- Seals the place where a tap changer's gland passes through the steel cover of an oil-filled transformer.
- It lies under the cover, round the gland. The gland has a flange 64 mm in diameter and, on top of it, a shoulder 48 mm in diameter and 3.2 mm high.
- A nut above the cover draws the shoulder up until it meets the cover, metal on metal. The seal sits in the 3.2 mm that remain between flange and cover.
- The cover's hole is 43 mm across and lies wholly inside the shoulder.
- Inside is mineral oil from -20 to 90 °C, at 36 kPa below to 30 kPa above the outside air.
- The tank stays sealed unless it needs a repair: nobody retightens or replaces anything in service.
- 300 a year, one for each transformer.

Nobody will retighten this joint, so its squeeze must not depend on the fitter. The gland's shoulder fixes the gap at 3.2 mm, and I choose a ring 4 mm thick. It is squeezed by 0.8 / 4 = 20% however hard the nut is pulled. A 3 mm sheet would not even touch both faces.

The material is nitrile rubber, which withstands mineral oil. A flat ring can be cut from sheet with a steel-rule die, a cheap tool that suits 300 a year.

The bore is 48 mm, the same as the shoulder's diameter. The shoulder thus centres the ring and backs it from inside, so that overpressure in the tank, which acts on its outer edge, can't push it inward.

The outside is 62 mm, 1 mm within the flange's edge all round. That leaves a sealing face 7 mm wide. The squeezed rubber can spread outward, where nothing confines it.

The part in CadQuery (millimetres):

```python
"""Gland gasket."""

import cadquery as cq

GLAND_FLANGE_D = 64
GLAND_GASKET_T = 4
GLAND_STOP_D = 48  # the nut draws this shoulder up to the cover, with the gasket squeezed round it

outside = GLAND_FLANGE_D - 2
bore = GLAND_STOP_D
thickness = GLAND_GASKET_T

result = (
    cq.Workplane("XY")
    .workplane(offset=-thickness / 2)
    .circle(outside / 2)
    .circle(bore / 2)
    .extrude(thickness)
)
```
